We need a guard for the side of a robot's forearm drive, where chips and knocks would otherwise reach the motor and its leads. Fitters take it off often.

It mounts on a flat, upright pad of the elbow housing, about 155 mm long and 40 to 56 high, with two M5 threads 70 mm apart along the arm. Take the rear thread as datum. Just below the pad a gear case stands 1 mm behind the pad's plane. Below that hangs the motor: its axis is 6 mm forward of the datum and 31 mm behind the plane, and its 58 mm square flange starts 76 mm down. The motor's plugs leave rearward, about 94 mm down, from a face 36 mm to the rear of the datum, and their leads may bulge some 25 mm outward. The motor's lowest part may stay in view.

No load beyond its own weight, shaking and an occasional bump. 4,000 a year.

A light shell with no load, wanted in thousands, is a case for injection moulding. ABS takes bumps and comes out of the mould black, so it needs no paint.

The shell is 36 mm deep, which is deep enough for the leads behind a 3 mm front, though not at the leaning rear side. Its outline at the rim is larger than at the front, so every side leans by more than 10° and the part leaves the mould without slides. Flat facets stiffen it better than one broad flat face would.

It hangs from the two screws and reaches about 146 mm below them, lower than the plugs, leaving the motor's end open. Rearward, at the plugs' height, the rim ends 53 mm behind the datum, and so covers the first 17 mm behind the face that they leave from. A rim 15 mm further forward would end less than 3 mm past that face, and plugs and leads would stand in the open. From the rim on the leads need a protective sleeve, which is asked of the harness's designer. Because the rear side leans, the room inside is only 15 mm deep where the plugs leave the motor, and runs out toward the rim. Leads that bulge by 25 mm don't fit there and would press on the shell, so the designer is also asked to tie them back behind the pad's plane. The rim lies in the pad's plane, so it clears the gear case by 1 mm and the motor by nearly 2 mm.

Both screw heads sit at the bottom of drafted wells, on 3 mm of plastic directly against the pad. Tightening therefore squeezes the floor and doesn't bend the shell. Inside corners at the back of the shell have 1.5 mm radii against cracking. The corner round each well's floor has a radius too, since a bump bends the plastic just there. It is 0.8 mm, which leaves a flat of 9.4 mm for the 8.5 mm screw head; 1.5 mm would leave only 8 mm.

The part in CadQuery (millimetres):

```python
"""J4 cover: x points forward, y outward and z up along the pad. The datum, the rear thread in the pad's plane, lies at (166, 100, -84)."""

import math
import cadquery as cq

CLEARANCE = {3: 3.4, 4: 4.5, 5: 5.5, 6: 6.6, 8: 9, 10: 11, 16: 18}
COVE = 1.5  # inside corners of the moulded covers: half their wall
WELL_COVE = 0.8  # round the floor of a screw well, clear of the screw's head

J4_COVER_Y, J4_COVER_WALL = (100, 136), 3
J4_COVER = [[(270, -54, 7), (178, -45, 7), (107, -61, 7), (114, -205, 7), (190, -230, 7), (266, -210, 7)],  # the rim, which reaches back over the motor's plugs
            [(250, -64, 7), (200, -59, 7), (172, -66, 7), (140, -182, 7), (190, -200, 7), (240, -186, 7)]]
J4_COVER_SCREWS = [(166, -84), (236, -84)]  # M5, (x, z)
SCREW_FACE = J4_COVER_Y[0] + J4_COVER_WALL  # y under the screws' heads


def outline(corners, y, inset=0.0):
    """A closed wire through convex corners (x, z, radius), moved inward by inset."""
    points = [cq.Vector(x, z, 0) for x, z, _ in corners]
    bends = []
    for k, (p, corner) in enumerate(zip(points, corners)):
        u, v = (points[k - 1] - p).normalized(), (points[(k + 1) % len(points)] - p).normalized()
        half, middle = math.acos(u.dot(v)) / 2, (u + v).normalized()
        p = p + middle * (inset / math.sin(half))
        r = corner[2] - inset
        bends.append((p + u * (r / math.tan(half)), p + middle * (r / math.sin(half) - r), p + v * (r / math.tan(half))))
    wire = cq.Workplane("XZ", origin=(0, y, 0)).moveTo(bends[0][0].x, bends[0][0].y)
    for bend, following in zip(bends, bends[1:] + bends[:1]):
        wire = wire.threePointArc(bend[1], bend[2]).lineTo(following[0].x, following[0].y)
    return wire.close().val()


def is_crease(solid, edge, angle=12):
    middle = edge.positionAt(0.5)
    normals = [f.normalAt(middle) for f in solid.Faces() if any(edge.isSame(e) for e in f.Edges())]
    return math.degrees(normals[0].getAngle(normals[-1])) > angle


def creases(room):
    """The sharp edges of the room in a cover, less those of its mouth."""
    solid = room.val()
    return room.edges().filter(lambda e: abs(e.positionAt(0.5).y - J4_COVER_Y[0]) > 0.01 and is_crease(solid, e))


def screw_wells(wall, r):
    """Drafted wells that sink screw heads to a cover's rim, or with wall the bosses round them."""
    well = (
        cq.Workplane("XY")
        .polyline([(0, -wall * 2), (r + wall, -wall * 2), (r + wall + 1.5, 70), (0, 70)])
        .close()
        .revolve(360, (0, 0, 0), (0, 1, 0))
        .val()
    )
    return cq.Workplane("XY").newObject([well.moved(cq.Location((x, SCREW_FACE, z))) for x, z in J4_COVER_SCREWS])


def j4_cover_skin(wall=0.0):
    """The faceted skin, or with wall the room in it, whose corners are rounded."""
    rim, top = J4_COVER_Y
    sections = [outline(corners, y, wall * 1.25) for corners, y in zip(J4_COVER, J4_COVER_Y)]
    above = cq.Workplane("XZ", origin=(0, top - wall, 0)).rect(1000, 1000).extrude(-500)
    slope = cq.Plane((250, top, -106), (0.96, -0.14, 0), (0.14, 0.96, 0.26))
    beyond = cq.Workplane(slope).workplane(offset=-wall).rect(1000, 1000).extrude(500)
    skin = cq.Workplane(obj=cq.Solid.makeLoft(sections, True)).cut(above).cut(beyond)
    if wall:
        skin = creases(skin).fillet(COVE)
    skin = skin.cut(screw_wells(wall * 0.8, 5.5))
    if wall:
        return creases(skin).fillet(COVE)
    return skin.edges().filter(lambda e: abs(e.positionAt(0.5).y - SCREW_FACE) < 0.01).fillet(WELL_COVE)  # round the wells' floors


screw_holes = (
    cq.Workplane("XZ", origin=(0, SCREW_FACE, 0))
    .pushPoints(J4_COVER_SCREWS)
    .circle(CLEARANCE[5] / 2)
    .extrude(J4_COVER_WALL + 0.5)
)

result = j4_cover_skin().cut(j4_cover_skin(J4_COVER_WALL)).cut(screw_holes)
```
